A small geared stepper turns the head of a tabletop robot through one pair of spur gears. Design the driving gear. The datum is the shoulder on the motor's shaft where its flats begin, with z toward the shaft's end.

- Shaft: 5 mm in diameter with two flats 3 mm apart, from z = 0 to 6.
- Driven gear: acetal, 40 teeth thinned by 0.075 mm, module 0.8, pressure angle 20 degrees, 4 mm wide, from z = 1 to 5. Centre distance 24.15 mm.
- Ratio 2:1. Total backlash below 0.4 mm at the pitch circle.
- A fixed tongue, 1.8 mm wide, ends at z = 6.6. It lies beside the shaft, from 2.5 to 8.5 mm off its axis, on the side away from the driven gear.
- Torque up to 0.034 N m in both directions, at about 10 rpm.
- It must run quietly beside a bed and without grease service.
- No loose fit on the shaft, and no extra fasteners.
- Wanted: 10,000 a year.

Two to one against 40 teeth gives 20 teeth, 16 mm in pitch diameter. The motor's torque makes a tooth force of 0.034 / 0.008 = 4.3 N. Over the 4 mm of contact that bends the tooth to about 4.3 / (4 x 0.8 x 0.32) = 4 MPa, low enough for plain nylon. PA6 also runs quietly and wears less against acetal than acetal on itself.

The gear is 6 mm wide, so it uses the full length of the flats and overlaps its mate by 1 mm on each side. Its bore is 0.08 mm under the shaft's size and presses on. The flats carry the torque, and the tongue stops it from creeping off.

It is injection moulded. A ring groove 3.6 mm deep, from 4 to 5.3 mm radius, leaves a hub and a tooth rim of similar thickness, so the teeth shrink evenly. The teeth are thinned by 0.075 mm, like the driven gear's; with the given centres, backlash comes to about 0.26 mm.

The part in FreeCAD (millimetres):

```python
"""Pinion."""

import math
import FreeCAD as App
import Part
from FreeCAD import Vector

MODULE = 0.8
PINION_TEETH = 20
BACKLASH = 0.15
PRESSURE_ANGLE = 20
PINION_W = 6
PINION_GROOVE = (4, 5.3, 3.6)
SHAFT_D = 5
FLATS = 3
SHAFT_PRESS = 0.08


def tan(degrees):
    return math.tan(math.radians(degrees))


def polar(r, degrees):
    return Vector(r * math.cos(math.radians(degrees)), r * math.sin(math.radians(degrees)), 0)


def spline(points):
    curve = Part.BSplineCurve()
    curve.interpolate(points)
    return curve.toShape()


def teeth(count):
    """The outline of an involute spur gear, with a tooth on +x."""
    pitch = MODULE * count / 2
    base, root, tip = pitch * math.cos(math.radians(PRESSURE_ANGLE)), pitch - 1.25 * MODULE, pitch + MODULE

    def half_tooth(r):
        angle = math.acos(min(base / r, 1))
        return math.degrees(math.pi / 2 / count - BACKLASH / 4 / pitch + tan(PRESSURE_ANGLE) - math.radians(PRESSURE_ANGLE) - math.tan(angle) + angle)

    radii = [root + (tip - root) * k / 5 for k in range(6)]
    edges = []
    for k in range(count):
        middle, step = 360 * k / count, 360 / count
        rising, falling = ([polar(r, middle + way * half_tooth(r)) for r in radii] for way in (-1, 1))
        edges += [
            spline(rising),
            Part.LineSegment(rising[-1], falling[-1]).toShape(),
            spline(falling[::-1]),
            Part.LineSegment(falling[0], polar(root, middle + step - half_tooth(root))).toShape(),
        ]
    return Part.Face(Part.Wire(edges))


def two_flats(d, across):
    r, y = d / 2, across / 2
    x = math.sqrt(r**2 - y**2)
    return Part.Face(Part.Wire([
        Part.Arc(Vector(x, -y, 0), Vector(r, 0, 0), Vector(x, y, 0)).toShape(),
        Part.LineSegment(Vector(x, y, 0), Vector(-x, y, 0)).toShape(),
        Part.Arc(Vector(-x, y, 0), Vector(-r, 0, 0), Vector(-x, -y, 0)).toShape(),
        Part.LineSegment(Vector(-x, -y, 0), Vector(x, -y, 0)).toShape(),
    ]))


inner, outer, deep = PINION_GROOVE
pinion = teeth(PINION_TEETH).extrude(Vector(0, 0, PINION_W))
floor = Vector(0, 0, PINION_W - deep)
groove = Part.makeCone(outer, outer + 0.1, deep, floor).cut(Part.makeCone(inner, inner - 0.1, deep, floor))
pinion = pinion.cut(groove)
pinion = pinion.cut(two_flats(SHAFT_D - SHAFT_PRESS, FLATS - SHAFT_PRESS).extrude(Vector(0, 0, PINION_W)))  # pressed on the stepper's flats
# the bore's edges on the bottom face
bore_edges = [e for e in pinion.Edges if all(v.Point.Length < SHAFT_D / 2 for v in e.Vertexes)]
pinion = pinion.makeChamfer(0.4, bore_edges)

result = pinion
Part.show(result)
```
